Five hydraulic cylinder ends on a reach truck are held in forks, each made of two equal lugs on a steel plate. Design the lug; at ten a truck, 2,000 are needed a year.

- The cylinder's eye is 50 mm in diameter and 30 mm wide. Its pin measures 24.95 mm.
- The pin's centre lies 40 mm from the plate.
- Bore and rod are 50 and 30 mm, and pressure peaks at 200 bar. That makes 39 kN of push and 25 kN of pull, shared by two lugs.
- The cylinder swings by up to 7° about the pin.
- The pin must pass through both lugs by hand after welding.

With 2,000 a year and a flat load path, the lug is a laser-cut plate welded on edge: S355, 15 mm thick.

The head is a 54 mm disc round the pin. In push each lug takes 19.6 kN, which presses the hole with 19,600 / (25 × 15) = 52 MPa. In pull 12.6 kN goes through the two sides of the hole, (54 − 25.25) × 15 = 431 mm², at 29 MPa. These low stresses leave room for one lug that takes more than its half.

From the disc the sides spread to a 76 mm foot, 40 mm from the pin. The wide foot gives the seam length and steadies the lug when the cylinder pulls at an angle.

The hole is drilled in a jig, since a laser's edge is too rough and tapered for a pin that turns. At 25.25 mm it leaves 0.3 mm of play, which lets the pin through two lugs that welding has shifted a little.

The part in build123d (millimetres):

```python
"""Cylinder lug. Its pin on the origin, its foot toward -x."""

from build123d import *

EYE_D = 50
EYE_PIN = 25
EYE_LUG_T = 15
EYE_REACH = 40
CUT = Mode.SUBTRACT


def outline(corners):
    """A face through corners (x, y) or (x, y, radius)."""
    face = Face(Wire.make_polygon([c[:2] for c in corners]))
    for x, y, radius in (c for c in corners if len(c) > 2):
        face = face.fillet_2d(radius, [face.vertices().sort_by_distance((x, y, 0))[0]])
    return face if face.normal_at().Z > 0 else -face


def circles(centres, diameter, mode=CUT):
    with Locations(*centres):
        Circle(diameter / 2, mode=mode)


EYE_HOLE = EYE_PIN + 0.25

with BuildPart() as lug:
    with BuildSketch():
        Circle(EYE_D / 2 + 2)
        add(outline([(-EYE_REACH, -38), (0, -EYE_D / 2 - 2), (0, EYE_D / 2 + 2), (-EYE_REACH, 38)]))
        circles([(0, 0)], EYE_HOLE)
    extrude(amount=EYE_LUG_T)

result = lug.part
```
